The top cover of a robot's base joint protects its electronics and carries a status light seen from all sides. Heights are from the ends of the three pillars it is screwed to.

- Pillars: M3 threads on an 80 mm circle, at 60°, 180° and 300°.
- Housing rim: a plane tilted 21°, rising toward 0°, 52.2 mm below the datum on the axis. Wall 5.5 mm; a foam gasket fills a 2 mm gap.
- The cover continues the housing's rounded-square skin: half width 90.5 mm at −79 mm, 85.5 mm at −29 mm, 77.5 mm at +23 mm.
- Light ring: 7 mm wide, 3.5 mm high, flush with the skin, underside at +16.8 mm, with a gate stub on its outer edge at 0°.
- Lamp board below it: four LEDs at radius 74 mm, at 0°, 90°, 180° and 270°.
- A 0.5 mm badge hides the screws.
- Side knocks mustn't bend the pillars.
- 1,000 a year.

This is a light, visible shell with a curved skin, so I mould it in ABS with a 2.5 mm wall.

The light ring needs a seat, so the skin steps in by 7 mm at +16.8 mm. Four 3 mm windows in that ledge pass the LEDs' light up from the board below. A pocket 0.7 mm deep in the ledge takes the ring's gate stub, so the ring lies flat. The top ends 2.5 mm above the ring and shields its inner edge.

Three screw pockets open into a recess 3 mm deep, which the badge covers. The moulding's 5 mm sprue hole lies under it too.

On three tall pillars alone the cap would sway when knocked. Four pairs of ribs, 6 mm apart and 1 mm thick at the nose, therefore reach 4 mm past the housing's rim, 0.6 mm inside its wall, and pass the knock to the casting. Their roots have 0.6 mm fillets.

They stand in pairs because draft thickens a rib upward. A single rib, 1.8 mm thick at the nose with 0.5° a side, would grow to 2.7 mm at 60° and 300° and 3.3 mm at 120° and 240°. That is more than the 2.5 mm wall, so sink marks would show on the skin. With 0.25° a side, the thin ribs end at 1.5 and 1.8 mm, at most about 70% of the wall, and the skin hardly sinks. For so little draft, their slots in the mould are polished in the direction of draw.

The part in CadQuery (millimetres):

```python
"""Crown cap. z = 0 is the mouth of the joint's housing, its lower end; the pillars end at z = 229.2."""

import math
import cadquery as cq

SOCKET_R = 88.5
PILLAR_PCR = 40
PILLAR_START = 60
SEAM, SLANT = 177, 21
RECESS, WALL = 58, 5.5
ROWS = ((0, 88.5, 2), (50, 91.5, 2.1), (100, 92.5, 2.25), (150, 90.5, 2.4), (200, 85.5, 2.45), (252, 77.5, 2.45))
CAP_SEAT = 229.2
CAP_WALL = 2.5
RECESS_DEPTH = 3
GASKET_GAP = 2
BOSS_FLOOR = 2
RIB_ANGLES, RIB_W, RIB_T, RIB_NOSE, RIB_ROOT = (60, 120, 240, 300), 7, 1, 4, 0.6
RIB_PAIR, RIB_DRAFT = 6, 0.25  # from middle to middle of a pair, and degrees a side: one stout rib would sink the skin
CROWN_TOP = 252
CROWN_RING_Z = 246
CROWN_RING_W = 7
GATE_POCKET = (5, 8, 0.7)  # in the cap's ledge, for the vestige of the ring's gate
LAMP_R = 74
RISE = math.tan(math.radians(SLANT))


def polar(r, angle, z=0):
    return cq.Vector(r * math.cos(math.radians(angle)), r * math.sin(math.radians(angle)), z)


def angles(count, start=0):
    return [start + 360 * k / count for k in range(count)]


def squircle_r(half, fullness, angle):
    way = polar(1, angle)
    return half / (abs(way.x) ** fullness + abs(way.y) ** fullness) ** (1 / fullness)


def squircle(z, half, fullness):
    """A circle (fullness 2) that grows toward a rounded square."""
    points = [polar(squircle_r(half, fullness, a), a, z) for a in angles(24, 165)]
    edge = cq.Edge.makeSpline(points, periodic=True, parameters=list(range(len(points) + 1)))
    return cq.Wire.assembleEdges([edge])


def barrel(rows, wall=0):
    return cq.Solid.makeLoft([squircle(z, half - wall, fullness) for z, half, fullness in rows])


def between(body, z0, z1):
    slab = cq.Workplane(origin=(0, 0, z0)).box(300, 300, z1 - z0, centered=(True, True, False))
    return body.intersect(slab)


def dish(wall=0):
    """The recess for the badge, in the outline of the cap."""
    fullness = ROWS[-1][2]
    return barrel(((CROWN_TOP - RECESS_DEPTH - wall, RECESS - 2 + wall / 2, fullness),
                   (CROWN_TOP + 1, RECESS + 0.7 + 1.2 * wall, fullness)))


def at_pillars(profile):
    """Revolves a profile of (r, z) about each pillar's axis."""
    post = cq.Workplane("XZ").polyline(profile).close().revolve(360, (0, 0, 0), (0, 1, 0)).val()
    return cq.Compound.makeCompound([post.moved(cq.Location(polar(PILLAR_PCR, a))) for a in angles(3, PILLAR_START)])


def cap_outside():
    floor = CAP_SEAT + BOSS_FLOOR
    outside = between(cq.Workplane(obj=barrel(ROWS)), -1, CROWN_RING_Z)
    rim_x = outside.faces(">Z").val().BoundingBox().xmax
    length, width, depth = GATE_POCKET
    pocket = (
        cq.Workplane(origin=(rim_x, 0, CROWN_RING_Z))
        .rect(length, width)
        .extrude(-depth)
        .edges("|Z")
        .fillet(1.5)
    )
    ring = cq.Workplane(obj=barrel(ROWS, CROWN_RING_W)).edges(">Z").fillet(2)
    # windows for the light
    windows = (
        cq.Workplane(origin=(0, 0, CROWN_RING_Z))
        .polarArray(LAMP_R, 0, 360, 4)
        .circle(1.5)
        .extrude(-CAP_WALL)
    )
    # screw pockets under the badge
    pockets = at_pillars([(0, CAP_SEAT), (1.7, CAP_SEAT), (1.7, floor), (3.2, floor), (3.6, CROWN_TOP), (0, CROWN_TOP)])
    return (
        outside.cut(pocket)
        .union(between(ring, CROWN_RING_Z - 1, CROWN_TOP + 1))
        .cut(windows)
        .cut(dish())
        .cut(pockets)
    )


def rib_lines():
    """Each rib's way out, and how far beside the axis it runs."""
    return [(polar(1, a), polar(side * RIB_PAIR / 2, a + 90)) for a in RIB_ANGLES for side in (-1, 1)]


def way_out(solid, start, way):
    """The point where a line from inside the solid leaves it."""
    inside = cq.Edge.makeLine(start, start + way * 120).intersect(solid)
    return max((v.Center() for v in inside.Vertices()), key=way.dot)


def cap_ribs(width, height):
    """Ribs whose noses reach into the housing, so that a knock on the cap doesn't bend the pillars."""
    housing = barrel(ROWS, WALL)
    growth = 2 * height * math.tan(math.radians(RIB_DRAFT))
    ribs = []
    for out, beside in rib_lines():
        start = cq.Vector(beside.x, beside.y, SEAM + beside.x * RISE)
        rim = way_out(housing, start, cq.Vector(out.x, out.y, out.x * RISE))
        tip = rim + out * (width / 2 - RIB_W - 0.6) - cq.Vector(0, 0, RIB_NOSE)
        rib = (
            cq.Workplane(cq.Plane(tip, out, (0, 0, 1)))
            .rect(width, RIB_T)
            .workplane(offset=height)
            .rect(width + growth, RIB_T + growth)
            .loft(ruled=True)
        )
        ribs.append(rib.val())
    return cq.Compound.makeCompound(ribs)


def rib_root(skin, out, beside, top):
    """The two fillets between a rib and the wall, lofted along the wall's curve."""
    wall = max(skin.Faces(), key=lambda face: face.Area())
    low, sections = SEAM + SOCKET_R * out.x * RISE - RIB_NOSE, []
    for z in (low + (top - 2 - low) * k / 3 for k in range(4)):
        spot = way_out(skin, beside + cq.Vector(0, 0, z), out)
        lean = math.asin(out.cross(wall.normalAt(spot)).z)
        c, s = math.cos(lean), math.sin(lean)
        half = (RIB_T - 0.06) / 2 + (z - low) * math.tan(math.radians(RIB_DRAFT))
        back = -1.15 + 0.6 - RIB_ROOT
        tee = cq.Wire.makePolygon(
            [
                cq.Vector(x, y, 0)
                for x, y in (
                    (back, -half),
                    (half * s / c, -half),
                    (2 * s, -2 * c),
                    (c + 2 * s, s - 2 * c),
                    (c - 2 * s, s + 2 * c),
                    (-2 * s, 2 * c),
                    (-half * s / c, half),
                    (back, half),
                )
            ],
            close=True,
        )
        corners = sorted(tee.Vertices(), key=lambda v: v.Center().Length)[:2]
        sections.append(tee.fillet2D(RIB_ROOT, corners).moved(cq.Plane(spot, out, (0, 0, 1)).location))
    return cq.Solid.makeLoft(sections)


def cap_room():
    skin = barrel(ROWS, CAP_WALL - 0.06)
    roots = cq.Compound.makeCompound([rib_root(skin, out, beside, CROWN_RING_Z) for out, beside in rib_lines()])
    lower = between(cq.Workplane(obj=barrel(ROWS, CAP_WALL)), -1, CROWN_RING_Z - CAP_WALL)
    upper = between(
        cq.Workplane(obj=barrel(ROWS, CROWN_RING_W + CAP_WALL)), CROWN_RING_Z - 2 * CAP_WALL, CROWN_TOP - CAP_WALL
    )
    bosses = at_pillars([(0, CAP_SEAT), (4.8, CAP_SEAT), (5.3, CROWN_TOP), (0, CROWN_TOP)])
    return (
        lower.union(upper)
        .cut(dish(CAP_WALL))
        .cut(bosses)
        .cut(cap_ribs(2 * RIB_W, CROWN_TOP - SEAM + 25))
        .cut(roots)
    )


lean = math.radians(SLANT)
seam_plane = cq.Plane((0, 0, SEAM), (math.cos(lean), 0, math.sin(lean)), (-math.sin(lean), 0, math.cos(lean)))
above_seam = cq.Workplane(seam_plane).workplane(offset=GASKET_GAP).box(400, 400, 200, centered=(True, True, False))

# Under the badge
sprue_hole = cq.Workplane(origin=(0, 0, CROWN_TOP - RECESS_DEPTH)).circle(2.5).extrude(-CAP_WALL)

result = (
    cap_outside()
    .intersect(above_seam)
    .cut(cap_room())
    .union(cap_ribs(RIB_W, RIB_NOSE + GASKET_GAP + 3))  # what reaches past the gasket: the ribs' noses
    .cut(sprue_hole)
)
```
